Design the turning output half of a robot gearbox, which passes shocks of 1,225 N m and a tilt of 780 N m to a tool disc that centres on 99 mm and takes nine M8 screws on a 71 mm circle (at 0°, 120° and 240°, each with neighbours 22.5° away), three on 42.5 mm (-10.5°, 109.5°, 250.5°) and 6 mm dowels on 55 mm (11.25°, 131.25°), with all angles counted clockwise as seen facing the output face. Behind the output face, an oil seal runs on 99 mm from 5.5 to 12.5 mm, a 90 mm bore bearing sits from 15.5 to 25.5 mm, and three 28 mm bearing cups stand with their backs at 15.5 mm, 28.8 mm off the axis at 11.25°, 131.25° and 251.25°. Two discs orbit by 0.9 mm between 26 and 45 mm and may be pierced between the cups; beyond them a rear plate must be joined on rigidly and removably, and 2,500 carriers are needed a year.

The carrier has to reach through the discs, so three posts grow from it between the cups, ending at 45 mm. A drop forging in tempered 42CrMo4 gives boss and posts in one piece, and 2,500 a year can carry the dies. Each post spans radii of 16 to 39 mm and stays 19.5 mm from the cup axes, which leaves the discs metal round their bearings.

Six M6 threads in the post ends clamp the plate. Three 8 mm dowel holes take its torque. These are reamed through both halves together, and the cup seats are then bored, and the 90 mm bearing seats ground, as a pair.

The cup seats are blind, which keeps the oil in. The M8 holes end flat at 13.5 mm, 2 mm short of those seats. The 17 mm centre bore widens to 19 mm for a sealing cap. Three recesses, 27 mm wide and 3.2 mm deep, take out about 40 g over the posts' roots.

CAD program (build123d, mm):

```python
"""Output carrier."""

from math import cos, radians, sin, tan
from build123d import *

EDGE, HOLE_EDGE = 0.5, 0.3  # chamfers on edges and lead-ins, and at the mouths of small holes
DRILL_POINT = 118
BOSS_D, BOSS_EDGE = 99, 0.8
CENTRE_BORE_D, CENTRE_CHAMFER = 17, 1
STEP_D, STEP_DEPTH = 29, 0.5
RECESS_CIRCLE, RECESS_D, RECESS_DEPTH, RECESS_FILLET = 55, 27, 3.2, 1
RECESS_ANGLES = (60, 180, 300)
OUTER_TAP_CIRCLE, OUTER_TAP_STEP = 71, 22.5
OUTER_TAP_ANGLES = [120 * cluster + OUTER_TAP_STEP * k for cluster in range(3) for k in (-1, 0, 1)]
INNER_TAP_CIRCLE, INNER_TAP_SHIFT = 42.5, 10.5
INNER_TAP_ANGLES = [-INNER_TAP_SHIFT, 120 - INNER_TAP_SHIFT, 240 + INNER_TAP_SHIFT]
OUTPUT_THREAD = 8
OUTPUT_CORE_D = 6.8
OUTPUT_THREAD_DEPTH, OUTPUT_CORE_DEPTH = 11.5, 13.5  # flat-bottomed, 2 short of the crank bearings' seats
OUTPUT_DOWEL_CIRCLE, OUTPUT_DOWEL_ANGLE = 55, OUTER_TAP_STEP / 2
OUTPUT_DOWEL_ANGLES = [OUTPUT_DOWEL_ANGLE, OUTPUT_DOWEL_ANGLE + 120]
OUTPUT_DOWEL_D = 6  # H7 holes for ISO 8734 dowels
OUTPUT_DOWEL_HOLE = (OUTPUT_DOWEL_D, 10, 5.8, 11)  # size and depth as reamed, and as drilled
MODULE = 0.8
PINION_TEETH = 18
GEAR_TEETH = 54
CRANK_RADIUS = MODULE * (PINION_TEETH + GEAR_TEETH) / 2
CRANKS, CRANK_ANGLE = 3, OUTPUT_DOWEL_ANGLE
CRANK_ANGLES = [CRANK_ANGLE + 360 / CRANKS * k for k in range(CRANKS)]
CAM_W = 9.5
MAIN_BORE = 90
MAIN_W = 10
TAPER_D = 28
TAPER_W = 10
MAIN_SEAT_D = MAIN_BORE + 0.02
CUP_SEAT_D = TAPER_D - 0.015
RELIEF_W, RELIEF_DEPTH = 0.9, 0.2  # for the grinding wheel at a shoulder
DISC_Z0 = 26
DISC_Z1 = DISC_Z0 + 2 * CAM_W  # the discs run between the carrier's halves, so the posts alone set their end play
MAIN_SETBACK = 0.5  # the main bearings stand clear of the discs at any width within their tolerance
LAND_Z0 = DISC_Z0 - MAIN_SETBACK
BOSS_Z1 = LAND_Z0 - MAIN_W
WASHER_T = 0.5
FRONT_CUP_Z = DISC_Z0 - WASHER_T - TAPER_W
CAP_D = 19
CAP_Z = 19
POST_R0, POST_R1, POST_CLEAR_R, POST_FILLET = 16, 39, 19.5, 5
POST_ANGLES = [a + 180 / CRANKS for a in CRANK_ANGLES]
SCREW_D = 6
SCREW_RADIUS, SCREW_SPREAD = 33, 13
SCREW_ANGLES = [a + side * SCREW_SPREAD for a in POST_ANGLES for side in (-1, 1)]
SCREW_CORE_D, SCREW_THREAD_DEPTH, SCREW_CORE_DEPTH = 5, 11, 14
POST_DOWEL_D = 8
POST_DOWEL_RADII = (24, 23, 23)  # one stands out of step, so that the plate goes back on only as it was bored
POST_DOWEL_HOLE = (POST_DOWEL_D - 0.01, 10, 7.8, 10.5)  # N7; size and depth in the post as reamed, and as drilled


def polar(radius, angle):
    return radius * cos(radians(angle)), radius * sin(radians(angle))


def on_circle(diameter, angles):
    return [polar(diameter / 2, a) for a in angles]


CRANK_SPOTS, SCREW_SPOTS = on_circle(2 * CRANK_RADIUS, CRANK_ANGLES), on_circle(2 * SCREW_RADIUS, SCREW_ANGLES)
DOWEL_SPOTS = [polar(radius, a) for radius, a in zip(POST_DOWEL_RADII, POST_ANGLES)]


def point_length(diameter):
    return diameter / 2 / tan(radians(DRILL_POINT / 2))


def turned(points):
    """The half section of a round piece, from its corners: (radius, z), or (radius, z, fillet)."""
    with BuildSketch(Plane.XZ) as section:
        with BuildLine():
            Polyline(*[p[:2] for p in points], close=True)
        make_face()
        for r, z, radius in (p for p in points if len(p) == 3):
            fillet(section.vertices().sort_by_distance((r, z, 0))[0], radius)
    return section.sketch


def blind_hole(d, depth, drill_d, drill_depth, lead_in, flat=False):
    """A tapped or reamed hole over its drilled one, going down from z = 0."""
    with BuildPart() as hole:
        mouth = [(d / 2 + lead_in, 0), (d / 2, -lead_in)] if lead_in else [(d / 2, 0)]
        step = [(d / 2, -depth), (drill_d / 2, -depth)] if drill_d < d else []
        tip = drill_depth if flat else drill_depth + point_length(drill_d)
        revolve(turned([(0, 0), *mouth, *step, (drill_d / 2, -drill_depth), (0, -tip)]), Axis.Z)
    return hole.part


def posts(grow=0.0):
    """The three posts between the cranks, with a crank on +X; grown, they are the discs' windows."""
    with BuildSketch() as section:
        Circle(POST_R1 + grow)
        Circle(POST_R0 - grow, mode=Mode.SUBTRACT)
        with PolarLocations(CRANK_RADIUS, CRANKS):
            Circle(POST_CLEAR_R - grow, mode=Mode.SUBTRACT)
        fillet(section.vertices(), POST_FILLET + grow)
    return section.sketch


def relief(seat_d, z, way):
    """The corners of a wheel relief, from the shoulder at z along its seat."""
    floor = seat_d / 2 - RELIEF_DEPTH
    return [(floor, z), (floor, z + way * RELIEF_W), (seat_d / 2, z + way * RELIEF_W)]


def recess():
    with BuildPart() as pocket:
        with BuildSketch():
            Circle(RECESS_D / 2)
        extrude(amount=RECESS_DEPTH)
        fillet(pocket.edges().sort_by(Axis.Z)[-1], RECESS_FILLET)
    return pocket.part


post_ends = Plane.XY.offset(DISC_Z1)
boss, seat, bore = BOSS_D / 2, MAIN_SEAT_D / 2, CENTRE_BORE_D / 2
with BuildPart() as carrier:
    revolve(turned([(0, 0), (boss - BOSS_EDGE, 0), (boss, BOSS_EDGE), (boss, BOSS_Z1 - EDGE), (boss - EDGE, BOSS_Z1),
                    *relief(MAIN_SEAT_D, BOSS_Z1, 1), (seat, DISC_Z0 - EDGE), (seat - EDGE, DISC_Z0), (0, DISC_Z0)]), Axis.Z)
    revolve(turned([(0, 0), (STEP_D / 2, 0), (STEP_D / 2, STEP_DEPTH), (bore + CENTRE_CHAMFER, STEP_DEPTH),
                    (bore, STEP_DEPTH + CENTRE_CHAMFER), (bore, CAP_Z), (CAP_D / 2, CAP_Z), (CAP_D / 2, DISC_Z0 - EDGE),
                    (CAP_D / 2 + EDGE, DISC_Z0), (0, DISC_Z0)]), Axis.Z, mode=Mode.SUBTRACT)
    with BuildSketch(post_ends.rotated((0, 0, CRANK_ANGLE))):
        add(posts())
    extrude(amount=DISC_Z0 - DISC_Z1)
    with Locations(Plane.XY.offset(DISC_Z0)):
        with Locations(*CRANK_SPOTS):  # blind seats for the crank bearings
            add(blind_hole(CUP_SEAT_D, DISC_Z0 - FRONT_CUP_Z, CUP_SEAT_D, DISC_Z0 - FRONT_CUP_Z, EDGE, flat=True), mode=Mode.SUBTRACT)
    with Locations(post_ends):
        with Locations(*SCREW_SPOTS):
            add(blind_hole(SCREW_D, SCREW_THREAD_DEPTH, SCREW_CORE_D, SCREW_CORE_DEPTH, HOLE_EDGE), mode=Mode.SUBTRACT)
        with Locations(*DOWEL_SPOTS):
            add(blind_hole(*POST_DOWEL_HOLE, HOLE_EDGE), mode=Mode.SUBTRACT)
    with Locations(*on_circle(RECESS_CIRCLE, RECESS_ANGLES)):
        add(recess(), mode=Mode.SUBTRACT)
    with Locations(*on_circle(OUTER_TAP_CIRCLE, OUTER_TAP_ANGLES), *on_circle(INNER_TAP_CIRCLE, INNER_TAP_ANGLES)):
        add(blind_hole(OUTPUT_THREAD, OUTPUT_THREAD_DEPTH, OUTPUT_CORE_D, OUTPUT_CORE_DEPTH, HOLE_EDGE, flat=True),
            rotation=(180, 0, 0), mode=Mode.SUBTRACT)
    with Locations(*on_circle(OUTPUT_DOWEL_CIRCLE, OUTPUT_DOWEL_ANGLES)):
        add(blind_hole(*OUTPUT_DOWEL_HOLE, 0), rotation=(180, 0, 0), mode=Mode.SUBTRACT)

result = carrier.part
```
